The rod carries an air piston's force to two levers, one on each side. Datum: the rod's axis, at the height of the levers' pins.

- Each lever ends in a fork, 7.6 mm inside and 13 mm outside, with a pinned bronze block 7 mm wide and 6.97 mm high. As the levers swing, the blocks must slide sideways, x 8.5 to 13.7 mm. The fork tips come to x 4.3.
- The piston's socket is 10 mm H7; its floor is 61.7 mm down, and an M5 screw reaches 8.5 mm past it.
- Between them is a cover with a 10 mm O-ring and a bush of 10.02 mm bore.
- Room: 9.4 mm above the datum at the top of the 28.9 mm stroke, 9.2 mm below it at the bottom, or 10.7 mm within 10 mm of the axis.

The push is 563 N, the pull 508 N, normally shared; one block takes it all if one jaw touches first. An M6 stop screw meets the top on the axis. Quantity: 300 yearly.

Rod and crosshead are one piece, a T. No joint between them can work loose, and the crosshead holds the rod while the piston is screwed on. The T is milled from heat-treated 42CrMo4, its stem turned and ground. Hard chrome brings the rod to 9.97 mm for seal and bush.

The crosshead is 34 mm wide and 17 mm high. Its wings are 7 mm thick, 0.3 mm clear of the forks on each side. The post between them is 7.4 mm wide where the fork tips pass.

Each wing has a slot 7 mm high, open at its end, so a lever with its block slides in from the side. The lips above and below are 5 mm high. With the whole force on one block they bend at 563 × 9.4 / 29 mm³ = 182 MPa, well within this steel.

A tapered lead-in of 1.2 mm spares the seals, and a 10.2 mm collar marks where grinding ends.

CAD program (build123d, mm):

```python
"""Piston rod. A T: the rod is one piece with the crosshead, by which it is held while the piston is screwed on or off."""

from math import asin, degrees, radians, sin
from build123d import *

LEAD = 0.3  # lead-in of seats and holes
RUN = 0.03  # running and slip clearance, off the shaft or added to the hole
TAP_DRILL = {3: 2.5, 4: 3.3, 5: 4.2, 6: 5.0}
JAW_STROKE = 140
LINK_L = 74
INNER_X = 23.5
OUTER_Z = 84.5
LIP = 9.5  # from the inner jaw pin to the lip that closes on the middle
OPEN = degrees(asin((JAW_STROKE / 2 + LIP - INNER_X) / LINK_L))
SHUT = degrees(asin((LIP - INNER_X) / LINK_L))
SWING = OPEN - SHUT
LEVER_L, LEVER_UP = 29, 35  # above level when open; it lies nearer level when shut, where the grip is least
LEVER_DOWN = SWING - LEVER_UP
CRANK_Z = OUTER_Z + LEVER_L * sin(radians(LEVER_UP))
STROKE = CRANK_Z - OUTER_Z + LEVER_L * sin(radians(LEVER_DOWN))
FLOOR_T = 3
SHOE = 7
WING_X, WING_H, WING_T, GUIDE_ROOT, GUIDE_R = 17, 17, 7, 4.3, 1.6
POST_W, POST_T, POST_R = 7.4, 11, 0.5
ROD_D = 10
ROD_LEAD, ROD_LEAD_L, COLLAR_D, COLLAR_L = 0.5, 1.2, 10.2, 1
PISTON_T = 13.5
PISTON_SOCKET = 7
PISTON_M = 5
ROD_THREAD = 11
ROD_DRILL = 14
BUMPER_T = 2
BUMPER_SEAT = 1
ROD_L = round(CRANK_Z - STROKE - WING_H / 2 - (FLOOR_T + BUMPER_T - BUMPER_SEAT + PISTON_T - PISTON_SOCKET), 1)  # the bumper lands as the jaws shut
ROD_END = -WING_H / 2 - ROD_L
HANGING = (Align.CENTER, Align.CENTER, Align.MAX)


def facing(at, out):
    """The place of a hole's mouth; out points away from the metal."""
    return Location(Plane(origin=at, z_dir=out))


def sunk(places, d, depth, lead=LEAD):
    """Holes with a lead-in."""
    with Locations(*places):
        Cylinder(d / 2, depth, align=HANGING, mode=Mode.SUBTRACT)
        if lead:
            Cone(d / 2, d / 2 + lead, lead, align=HANGING, mode=Mode.SUBTRACT)


def tapped(places, m, thread, drill):
    """Blind tapped holes: the thread at its major diameter, and the tap drill below it."""
    sunk(places, m, thread, 0.2)
    sunk(places, TAP_DRILL[m], drill, 0)
    with Locations(*places), Locations((0, 0, -drill)):
        Cone(0, TAP_DRILL[m] / 2, 0.3 * TAP_DRILL[m], align=HANGING, mode=Mode.SUBTRACT)


def corners(sketch, *spots):
    """The vertices of a sketch that lie nearest to these spots."""
    return [sketch.vertices().sort_by_distance((*spot, 0))[0] for spot in spots]


def both_sides(half):
    return [*half, *[(-x, z) for x, z in reversed(half)]]


def crosshead_outline(guide=SHOE):
    with BuildSketch(mode=Mode.PRIVATE) as outline:
        RectangleRounded(2 * WING_X, WING_H, 1)
        with Locations((GUIDE_ROOT + WING_X / 2, 0), (-GUIDE_ROOT - WING_X / 2, 0)):
            RectangleRounded(WING_X, guide, GUIDE_R, mode=Mode.SUBTRACT)
        chamfer(corners(outline, *both_sides([(WING_X, guide / 2), (WING_X, -guide / 2)])), LEAD)
    return outline.sketch


r, shoulder = (ROD_D - RUN) / 2, -WING_H / 2
with BuildPart() as rod:
    with BuildSketch(Plane.XZ):
        add(crosshead_outline())
    extrude(amount=POST_T / 2, both=True)
    with BuildSketch():
        with GridLocations(POST_W + WING_X, WING_T + POST_T, 2, 2):
            RectangleRounded(WING_X, POST_T, POST_R)
    extrude(amount=WING_H, both=True, mode=Mode.SUBTRACT)
    # The rod has a long lead-in for the seals, and a collar where the grinding ends
    with BuildSketch(Plane.XZ):
        Polygon((0, ROD_END), (r - ROD_LEAD, ROD_END), (r, ROD_END + ROD_LEAD_L), (r, shoulder - COLLAR_L),
                (COLLAR_D / 2, shoulder - COLLAR_L), (COLLAR_D / 2, shoulder), (0, shoulder), align=None)
    revolve(axis=Axis.Z)
    tapped([facing((0, 0, ROD_END), (0, 0, -1))], PISTON_M, ROD_THREAD, ROD_DRILL)

result = rod.part
```
